Oil leaves a press brake's 260 litre tank through this short connector, which leads from the tank's floor to a bought ball valve hanging under it. The floor is 6 mm mild steel with a 20 mm hole; the valve, on the same upright axis, has a 20 mm bore and a G3/4 female thread 14 mm deep, and its upper end sits 30 mm below the floor's underside. The connector must hold mineral oil 242 mm deep without a leak, and bear the valve's 0.33 kg and the torque of screwing it on; 150 are needed a year.

One end has to join a thin steel floor for good and the other takes a valve that can be replaced. So I weld the upper end and thread the lower one. It is turned from S235 bar, which welds readily to the floor.

- **Upper end:** at 34 mm diameter it covers the 20 mm hole with 7 mm to spare all round, and leaves its outer edge free for a fillet weld.
- **Bore:** 18 mm leaves about 3 mm of wall under the root of the G3/4 thread.
- **Length:** it is 43 mm long, so 13 mm enter the valve, 1 mm short of the end of its thread.
- **Shoulder:** the thick part ends 26 mm below the floor, 4 mm above the valve. The valve therefore can't jam against it, and sealant in the thread closes the joint.
- **Tip:** a 1.5 mm chamfer starts the thread.

CAD program (build123d, mm):

```python
"""Drain nipple."""

from build123d import *

G_3_4 = (26.44, 1.814)


def outline(corners):
    """A face from corners (u, v), or (u, v, radius) where one is rounded."""
    with BuildSketch(mode=Mode.PRIVATE) as shape:
        with BuildLine():
            Polyline(*[c[:2] for c in corners], close=True)
        make_face()
        for u, v, radius in [c for c in corners if len(c) == 3]:
            fillet(shape.vertices().sort_by_distance((u, v, 0))[0], radius)
    return shape.sketch


def turned(profile, mode=Mode.ADD, start=0, sweep=360):
    """Revolves corners (r, z) about z."""
    revolve(Rot(0, 0, start) * (Plane.XZ * outline(profile)), axis=Axis.Z, revolution_arc=sweep, mode=mode)


r = G_3_4[0] / 2
with BuildPart() as nipple:
    turned([(9, 0), (17, 0), (17, -26), (r, -26), (r, -41.5), (r - 1.5, -43), (9, -43)])

result = nipple.part
```
